A four-point bearing, 25 x 41 x 8, alone locates a robot's inner shaft along its axis. It sits in an aluminium web and stands 0.2 mm proud of it. Your part holds its outer ring down.

From the web's face upward: the bearing's outer ring begins at 35.4 mm diameter, and nothing may touch the parts inside it. A rotor hub 33 across turns through the middle. An encoder head with a 56 mm bore is screwed to the same web, concentric. A disc that turns with the shaft begins 7 above the web. The web has four M2.5 threads right through, on a 48 circle at 45, 135, 225 and 315°.

The shaft assembly pushes about 20 N either way. All of this is in the process vacuum at 1e-7 mbar and gets baked at 80 °C.

The gap between the bearing and the encoder head sets the ring's width. The bore is 37.5 mm, so it presses only on the outer ring, over more than 1 mm of radius, and clears the turning hub by 2.25 mm. The outside is 55 mm, half a millimetre inside the encoder head.

It is 4 mm thick. Because the bearing stands 0.2 proud, the ring lands on it before the web and the screws really clamp. The top is then 4.2 above the web, 2.8 below the turning disc. Countersunk screws add nothing to that height, and their 5.6 mm heads fit within the ring's width.

The 20 N is small for four M2.5 screws; stiffness matters more. I use 304, turned from hollow bar, parted off, faced and passivated, with no coating to shed in the vacuum.

CAD program (FreeCAD, mm):

```python
"""Clamp ring. Clamps the middle bearing's outer ring. z = 0 where it lands on the bearing, 0.2 above the web's face."""

import math
import FreeCAD as App
import Part
from FreeCAD import Vector

RING_EDGE = 0.2
CLEARANCE = {2: 2.4, 2.5: 2.9, 3: 3.4, 4: 4.5, 5: 5.5}
SUNK_HEAD = 2.24
MIDDLE_LAND = 37.5
CLAMP_D, CLAMP_T, CLAMP_CIRCLE = 55, 4, 48
CLAMP_SCREW_D = 2.5


def polar(r, angle):
    return r * math.cos(math.radians(angle)), r * math.sin(math.radians(angle))


def circle(d, count, first=0):
    return [polar(d / 2, first + 360 * k / count) for k in range(count)]


def ring_section(bore, outside, height, edge=RING_EDGE):
    inner, outer = bore / 2, outside / 2
    points = [
        Vector(inner + edge, 0, 0),
        Vector(outer - edge, 0, 0),
        Vector(outer, 0, edge),
        Vector(outer, 0, height - edge),
        Vector(outer - edge, 0, height),
        Vector(inner + edge, 0, height),
        Vector(inner, 0, height - edge),
        Vector(inner, 0, edge),
    ]
    return Part.Face(Part.makePolygon(points + points[:1]))


def countersunk(z, places, d, depth):
    """Clearance holes with countersinks, down from z."""
    sink = (SUNK_HEAD - 1) * d / 2
    tools = []
    for x, y in places:
        tools.append(Part.makeCylinder(CLEARANCE[d] / 2, depth, Vector(x, y, z - depth)))
        tools.append(Part.makeCone(d / 2, SUNK_HEAD * d / 2, sink, Vector(x, y, z - sink)))
    return tools


ring = ring_section(MIDDLE_LAND, CLAMP_D, CLAMP_T).revolve(Vector(0, 0, 0), Vector(0, 0, 1), 360)
for tool in countersunk(CLAMP_T, circle(CLAMP_CIRCLE, count=4, first=45), CLAMP_SCREW_D, CLAMP_T):
    ring = ring.cut(tool)

result = ring
Part.show(result)
```
